This block joins the right end of a desktop printer's moving beam to the printer's own guide rod, and turns two drive belts. Datum: the lower beam rod's axis at the block's inner face; x across the beam, y outward, z up.

- Beam rods, 8 mm, enter square to the face at x 0, z 0 and x 25.2, z 30.8, and end at y 8.75
- Printer's linear bearing, 15 x 45 mm on an 8 mm rod along x: axis at y 18.85, z 30.8, outer end at x -14.5, where it enters
- Two idler stacks, 11.8 mm high with 15 mm flanges, on upright 4 x 25 mm pins: at x 8.7, y 18.3 with the belt at z 13.3, and at x 24.2, y 8.2 with the belt at z 2.7
- Each belt pulls 30 N and turns through a right angle: both come in along y between the idlers, the upper leaves toward -x, the lower toward +x
- The carriage stops against the inner face
- Idlers replaceable; chamber at 50 °C
- 500 a year

Bores in three directions and open belt ways would need a mould with several slides, too dear for 500 a year. I sinter the block in PA12 and machine only the fits.

The rod sockets are 7.95 mm, with machined floors at 8.75 mm that set the beam's span. The bearing's bore is 14.95 mm. Its middle is relieved, so two lands grip the bearing. It ends at a 1.4 mm wall with a 9.3 mm hole for the rod. At 50 °C only about 0.01 mm of press is left, so an M3 screw beside the mouth overlaps the bearing's end by 0.45 mm.

Each belt loads its idler with 30 x 1.41 = 42 N, so the pins are held above and below the pockets. The pockets give the stacks 0.3 mm of play, over sloped pads that they slide up. Pin holes are 3.95 mm and open from below. A 2.4 mm hole runs on to the top, so a drift can drive each pin out once rod and bearing are removed.

The part in CadQuery (millimetres):

```python
"""Right block. The brief's datum lies at x -9.7, y 0, z 24.1 here."""

import math
import cadquery as cq

SPAN = 285
ROD_D = 8
ROD_L = 302.5
ROD_STEP = (25.2, 30.8)  # from the lower rod to the upper, in x and z
LOWER_ROD = (-9.7, 24.1)
UPPER_ROD = (LOWER_ROD[0] + ROD_STEP[0], LOWER_ROD[1] + ROD_STEP[1])
BUSH_D, BUSH_L = 15, 45  # LM8LUU
BUSH_LEAD_IN = 0.3
KEEPER_R = 9.8  # from a bushing's axis to the screw whose head backs up the press fit
KEEPER_HOLE_L = 9
M3_PILOT = 2.5
SINTER_PLAY = 0.3  # across a fit that stays as sintered
PLASTIC_PRESS = 0.05
LEAD_IN = 0.4
EDGE_R = 0.6
DRILL_POINT = 0.3  # of the diameter, at 118 degrees
BLOCK_W, BLOCK_H, BLOCK_TOP = 28.5, 47.5, 64.9
BLOCK_BOTTOM = BLOCK_TOP - BLOCK_H
BEAM_X, BEAM_BOTTOM = (-24.2, 22.5), 43.6
OUTER_BEVEL, INNER_BEVEL, SWELL_BEVEL = 4, 6.6, 4.2
SWELL_X = (9, 11.2, 20)  # the bevel stands out round the upper socket
CAGE_X, CAGE_W, CAGE_CORNERS, CAGE_EDGE_R = (-16.3, 21), 23.1, (4.5, 2), 1
SOCKET_L, SOCKET_RELIEF_L = (ROD_L - SPAN) / 2, 0.8  # the machined floors set the span; the reamer runs out in the relief
SOCKET_VENT_D, SOCKET_VENT_Y = 4.2, 5.3
Y_BORE_Y, Y_BORE_D, Y_ROD_HOLE_D = 18.85, BUSH_D - PLASTIC_PRESS, 9.3  # for the printer's LM8LUU and 8 mm rod
Y_BORE_L, Y_RELIEF_L = BUSH_L + SINTER_PLAY, 2.5  # the bearing is pushed in flush; the reamer runs out in the relief
Y_WAIST = (11, 33)  # the bore is wider between these depths, so that two lands grip the bearing
Y_KEEPER_X, Y_KEEPER_Y, Y_KEEPER_BOSS_D = BEAM_X[0], Y_BORE_Y - KEEPER_R, 6.2  # its head seats on the beam's end
BEAM_WALL, BEAM_POCKET_END = 1.5, 8.4
BEAM_POCKETS = (((1.5, 45.1), (14.5, 45.1), (10.4, 51.4), (1.5, 56.3)), ((2.8, 59), (10, 57.5), (13, 63.4), (7.2, 63.4)))
BEAM_WINDOW = ((2.4, 8.2), (46.3, 54.3))
CAGE_POCKET = ((-14.5, -8), (31, 42.3))
CAGE_POCKET_DEPTH = 8
ROD_BOSS, ROD_BOSS_R = (-7, 20.9), 10.6  # the quarter round beside the lower socket
OUTER_IDLER, INNER_IDLER = (-1, 18.3), (14.5, 8.2)
IDLER_D = 13
IDLER_W = 5
SHIM_T = 0.9
IDLER_PIN_D, IDLER_PIN_L, DRIFT_HOLE_D = 4, 25, 2.4  # with the beam rods and the Y bearing out, a drift from above drives each pin out
IDLER_PAD_D, IDLER_PAD_H = (12, 10), 0.5  # the stack slides up its flank
IDLER_POCKET_H = 2 * (IDLER_W + SHIM_T) + SINTER_PLAY
LOW_IDLER_Z, HIGH_IDLER_Z = 20.9, BEAM_BOTTOM - IDLER_POCKET_H  # tops of the pads
PIN_Z = {LOW_IDLER_Z: BLOCK_BOTTOM, HIGH_IDLER_Z: BLOCK_BOTTOM + 4}  # lower end of each pin
IDLER_WINDOW_X, IDLER_ROOM_R, WINDOW_R = (-13.7, 8), 8.3, 1.2
INNER_POCKET_W = 17.2


def slab(x, y, z):
    """A box between these limits."""
    return cq.Workplane("XY").box(x[1] - x[0], y[1] - y[0], z[1] - z[0], centered=False).translate((x[0], y[0], z[0]))


def window(across, y, up, radius):
    """A slab with its corners rounded in x and z."""
    return slab(across, y, up).edges("|Y").fillet(radius)


def boss(at, way, d, length):
    return cq.Workplane(obj=cq.Solid.makeCylinder(d / 2, length, cq.Vector(*at), cq.Vector(*way)))


def cone(at, way, d1, d2, length):
    return cq.Workplane(obj=cq.Solid.makeCone(d1 / 2, d2 / 2, length, cq.Vector(*at), cq.Vector(*way)))


def bore(at, way, d, depth, lead_in=0):
    """A flat-bottomed hole, with a chamfer at its mouth."""
    hole = boss(at, way, d, depth)
    if lead_in:
        hole = hole.union(cone(at, way, d + 2 * lead_in, d, lead_in))
    return hole


def y_beam():
    """The bar that takes the Y bearing; its inner bevel stands out round the upper socket."""
    deep, shallow = INNER_BEVEL / math.sqrt(2), SWELL_BEVEL / math.sqrt(2)
    bevel = (
        cq.Workplane(cq.Plane((0, 0, BLOCK_TOP), (1, 0, 0), (0, 1, 1)))
        .polyline([(BEAM_X[0], 0), (BEAM_X[1], 0), (BEAM_X[1], deep), (SWELL_X[2], shallow),
                   (SWELL_X[1], shallow), (SWELL_X[0], deep), (BEAM_X[0], deep)])
        .close()
        .extrude(BLOCK_W, both=True)
    )
    return (
        cq.Workplane("YZ", origin=(BEAM_X[0], 0, 0))
        .polyline([(0, BEAM_BOTTOM), (CAGE_W, BEAM_BOTTOM), (BLOCK_W, BEAM_BOTTOM + BLOCK_W - CAGE_W),
                   (BLOCK_W, BLOCK_TOP - OUTER_BEVEL), (BLOCK_W - OUTER_BEVEL, BLOCK_TOP), (0, BLOCK_TOP)])
        .close()
        .extrude(BEAM_X[1] - BEAM_X[0])
        .cut(bevel)
        .edges()
        .filter(lambda e: e.Center().z > BEAM_BOTTOM + 1)
        .fillet(EDGE_R)
    )


def rod_boss_pocket():
    """The pocket between the quarter round and the wall of the lower socket."""
    outer_r, socket_r = ROD_BOSS_R - BEAM_WALL, ROD_D / 2 + BEAM_WALL
    left, low = ROD_BOSS[0] + 2, BLOCK_BOTTOM + BEAM_WALL
    half_chord = math.sqrt(socket_r**2 - (left - LOWER_ROD[0]) ** 2)
    top = ROD_BOSS[1] + math.sqrt(outer_r**2 - (left - ROD_BOSS[0]) ** 2)
    right = ROD_BOSS[0] + math.sqrt(outer_r**2 - (low - ROD_BOSS[1]) ** 2)
    diagonal = outer_r / math.sqrt(2)
    return (
        cq.Workplane("XZ", origin=(0, CAGE_POCKET_DEPTH, 0))
        .moveTo(left, low)
        .lineTo(left, LOWER_ROD[1] - half_chord)
        .threePointArc((LOWER_ROD[0] + socket_r, LOWER_ROD[1]), (left, LOWER_ROD[1] + half_chord))
        .lineTo(left, top)
        .threePointArc((ROD_BOSS[0] + diagonal, ROD_BOSS[1] + diagonal), (right, low))
        .close()
        .extrude(CAGE_POCKET_DEPTH)
        .edges("|Y")
        .fillet(EDGE_R)
    )


def idler_cage(outer_z, inner_z):
    """The frame under the beam, rounded about the inner idler, with the idlers' pads at these heights."""
    step_x, step_y = ROD_BOSS[0] + ROD_BOSS_R, INNER_IDLER[1] - IDLER_D / 2
    outer_depth, way_floor = CAGE_W - OUTER_IDLER[1] + IDLER_ROOM_R, LOW_IDLER_Z - IDLER_PAD_H
    outer_floor_y = CAGE_W - outer_depth
    diagonal = IDLER_D / 2 / math.sqrt(2)
    cage = (
        slab(CAGE_X, (0, CAGE_W), (BLOCK_BOTTOM, BEAM_BOTTOM))
        .edges("|Y and <X and <Z")
        .fillet(CAGE_CORNERS[0])
        .edges("|Y and >X and <Z")
        .fillet(CAGE_CORNERS[1])
        .faces("<Y or >Y")
        .edges("not >Z")
        .fillet(CAGE_EDGE_R)
    )
    step = (
        cq.Workplane("XY", origin=(0, 0, BLOCK_BOTTOM))
        .moveTo(step_x, 0)
        .lineTo(step_x, step_y)
        .lineTo(INNER_IDLER[0], step_y)
        .threePointArc((INNER_IDLER[0] + diagonal, INNER_IDLER[1] - diagonal), (CAGE_X[1], INNER_IDLER[1]))
        .lineTo(CAGE_X[1], 0)
        .close()
        .extrude(BEAM_BOTTOM - BLOCK_BOTTOM)
    )
    cage = cage.cut(step)

    # Idler pockets, and the belts' way between them
    cage = (
        cage.cut(window(IDLER_WINDOW_X, (outer_floor_y, CAGE_W), (outer_z - IDLER_PAD_H, outer_z + IDLER_POCKET_H), WINDOW_R))
        .edges(cq.selectors.BoxSelector((IDLER_WINDOW_X[0] - 0.1, CAGE_W - 0.1, way_floor - 0.1),
                                        (IDLER_WINDOW_X[1] + 0.1, CAGE_W + 0.1, BEAM_BOTTOM - 0.1)))
        .fillet(EDGE_R)
    )
    cage = cage.cut(slab((INNER_IDLER[0] - IDLER_ROOM_R, CAGE_X[1]), (0, INNER_POCKET_W),
                         (inner_z - IDLER_PAD_H, inner_z + IDLER_POCKET_H)))
    cage = cage.cut(
        slab((ROD_BOSS[0] + EDGE_R, IDLER_WINDOW_X[1]), (0, outer_floor_y), (way_floor, BEAM_BOTTOM))
        .cut(boss((ROD_BOSS[0], 0, ROD_BOSS[1]), (0, 1, 0), 2 * ROD_BOSS_R, outer_floor_y))
    )
    cage = cage.cut(
        cq.Workplane("XY", origin=(0, 0, way_floor))
        .moveTo(IDLER_WINDOW_X[1], 0)
        .lineTo(INNER_IDLER[0], 0)
        .lineTo(INNER_IDLER[0], step_y)
        .threePointArc((INNER_IDLER[0] - diagonal, INNER_IDLER[1] - diagonal), (IDLER_WINDOW_X[1], INNER_IDLER[1]))
        .close()
        .extrude(BEAM_BOTTOM - way_floor)
    )
    beyond = slab(CAGE_X, (CAGE_W - EDGE_R, BLOCK_W), (BLOCK_BOTTOM, BEAM_BOTTOM))
    for at, top in ((OUTER_IDLER, outer_z), (INNER_IDLER, inner_z)):
        cage = cage.union(cone((*at, top - IDLER_PAD_H), (0, 0, 1), *IDLER_PAD_D, IDLER_PAD_H).cut(beyond))

    # Pockets that keep the walls round the lower socket even
    cage = cage.cut(rod_boss_pocket())
    cage = cage.cut(window(CAGE_POCKET[0], (0, CAGE_POCKET_DEPTH), CAGE_POCKET[1], WINDOW_R))
    mouths = [e for wire in cage.faces("<Y").val().innerWires() for e in wire.Edges()]
    return cage.newObject(mouths).fillet(LEAD_IN)


outer_z = HIGH_IDLER_Z
inner_z = LOW_IDLER_Z

block = y_beam().union(idler_cage(outer_z, inner_z))

# Y bearing, its keeper screw and the pockets beside it
land_r, waist_r = Y_BORE_D / 2, (Y_BORE_D + SINTER_PLAY) / 2
y_bore = (
    cq.Workplane("XY", origin=(BEAM_X[0], Y_BORE_Y, UPPER_ROD[1]))
    .polyline([
        (0, 0), (0, land_r + BUSH_LEAD_IN), (BUSH_LEAD_IN, land_r),
        (Y_WAIST[0], land_r), (Y_WAIST[0] + 1, waist_r), (Y_WAIST[1] - 1, waist_r), (Y_WAIST[1], land_r),
        (Y_BORE_L - Y_RELIEF_L, land_r), (Y_BORE_L - Y_RELIEF_L, waist_r), (Y_BORE_L, waist_r), (Y_BORE_L, 0),
    ])
    .close()
    .revolve(360, (0, 0, 0), (1, 0, 0))
)
block = block.cut(y_bore)
block = block.cut(bore((BEAM_X[1], Y_BORE_Y, UPPER_ROD[1]), (-1, 0, 0), Y_ROD_HOLE_D, 2 * BEAM_WALL, LEAD_IN))

# Sintered and drilled at the core size, then tapped M3
block = block.cut(bore((Y_KEEPER_X, Y_KEEPER_Y, UPPER_ROD[1]), (1, 0, 0), M3_PILOT, KEEPER_HOLE_L))
block = block.cut(cone((Y_KEEPER_X + KEEPER_HOLE_L, Y_KEEPER_Y, UPPER_ROD[1]), (1, 0, 0), M3_PILOT, 0, DRILL_POINT * M3_PILOT))

keeper_boss = boss((BEAM_X[0], Y_KEEPER_Y, UPPER_ROD[1]), (1, 0, 0), Y_KEEPER_BOSS_D, BEAM_POCKET_END - BEAM_X[0])
for corners in BEAM_POCKETS:
    pocket = (
        cq.Workplane("YZ", origin=(BEAM_X[0], 0, 0))
        .polyline(corners)
        .close()
        .extrude(BEAM_POCKET_END - BEAM_X[0])
        .edges("|X")
        .fillet(EDGE_R)
    )
    block = block.cut(pocket.cut(keeper_boss))

(window_x0, window_x1), (window_z0, window_z1) = BEAM_WINDOW
block = (
    block.cut(window(BEAM_WINDOW[0], (0, 2 * BEAM_WALL), BEAM_WINDOW[1], BEAM_WALL))
    .edges(cq.selectors.BoxSelector((window_x0 - 0.1, -0.1, window_z0 - 0.1), (window_x1 + 0.1, 0.1, window_z1 + 0.1)))
    .fillet(EDGE_R)
)

# Rod sockets with their side holes; pin holes, which open in the top for the drift
for (x, z), face_x in ((UPPER_ROD, BEAM_X[1]), (LOWER_ROD, CAGE_X[0])):
    block = block.cut(bore((x, 0, z), (0, 1, 0), ROD_D - PLASTIC_PRESS, SOCKET_L, LEAD_IN))
    block = block.cut(bore((x, SOCKET_L, z), (0, -1, 0), ROD_D - PLASTIC_PRESS + SINTER_PLAY, SOCKET_RELIEF_L))
    block = block.cut(bore((x, SOCKET_VENT_Y, z), (face_x - x, 0, 0), SOCKET_VENT_D, abs(face_x - x) + 1))
for (x, y), floor in ((OUTER_IDLER, outer_z), (INNER_IDLER, inner_z)):
    block = block.cut(bore((x, y, BLOCK_BOTTOM), (0, 0, 1), IDLER_PIN_D - PLASTIC_PRESS,
                           PIN_Z[floor] + IDLER_PIN_L - BLOCK_BOTTOM, LEAD_IN))
    block = block.cut(bore((x, y, BLOCK_BOTTOM), (0, 0, 1), DRIFT_HOLE_D, BLOCK_H))

result = block
```
